A crawler's front idler sits in a cast steel yoke, and the yoke slides in and out of the frame to tighten the track. We need the part that does the sliding.

Take the yoke's back face as zero. The yoke has a socket there, 30.2 × 50.2 mm with 3.5 mm corners and 12 mm deep, in which the part is fixed, the long side upright. The frame's guide is 30.6 × 50.6 mm with 1.5 mm corners and 420 mm deep. Its mouth is 14 mm behind the yoke with the track off, 69 in running and 82 with a stretched track.

The idler's axle is 178 mm ahead of zero. A kerb pushes it up with 5 kN. The track's pull adds up to 360 N m sideways, because the tensioner is off centre, and a spin turn pushes the idler sideways with 1.2 kN. Greased, with some grit. 600 a year.

The worst section is at the guide's mouth with the track stretched, 260 mm behind the axle. The kerb gives 1.3 kN m there, 108 MPa on a 30 × 50 bar with its corners off, the tensioner's moment adds 50 and a spin turn 43. S355 carries that and welds to the yoke.

Bright flat bar comes to size, so its faces slide as they are. It is sawn to 360 mm. Of that, 12 mm is in the socket, and 266 mm is still in the guide at full reach. A shorter grip would raise the forces at the guide's mouth and let the idler wander more. With the track off, 334 mm is inside, clear of the guide's end.

Every edge is milled to a 3 mm chamfer. This clears the rounded corners of guide and socket and leads the bar in.

The part in FreeCAD (millimetres):

```python
"""Fork shank. Along x, about its middle. Every edge is chamfered, to clear the bore's corners and to lead it in."""

import FreeCAD as App
import Part
from FreeCAD import Vector

SHANK_W, SHANK_H, SHANK_L, SHANK_EDGE = 30, 50, 360, 3  # bright bar, h11

X, Y, Z = Vector(1, 0, 0), Vector(0, 1, 0), Vector(0, 0, 1)


def bevelled(width, height, edge, x_dir, y_dir, length):
    """A bar about the origin, its section a rectangle with its corners cut off."""
    w, h = width / 2, height / 2
    corners = [
        (-w + edge, -h),
        (w - edge, -h),
        (w, -h + edge),
        (w, h - edge),
        (w - edge, h),
        (-w + edge, h),
        (-w, h - edge),
        (-w, -h + edge),
    ]
    normal = x_dir.cross(y_dir)
    start = normal * (-length / 2)
    points = [start + x_dir * u + y_dir * v for u, v in corners]
    face = Part.Face(Part.makePolygon(points + points[:1]))
    return face.extrude(normal * length)


shank = bevelled(SHANK_W, SHANK_H, SHANK_EDGE, Y, Z, SHANK_L)
shank = shank.common(bevelled(SHANK_L, SHANK_W, SHANK_EDGE, X, Y, 2 * SHANK_H))
shank = shank.common(bevelled(SHANK_L, SHANK_H, SHANK_EDGE, X, Z, 2 * SHANK_W))

result = shank.removeSplitter()
Part.show(result)
```
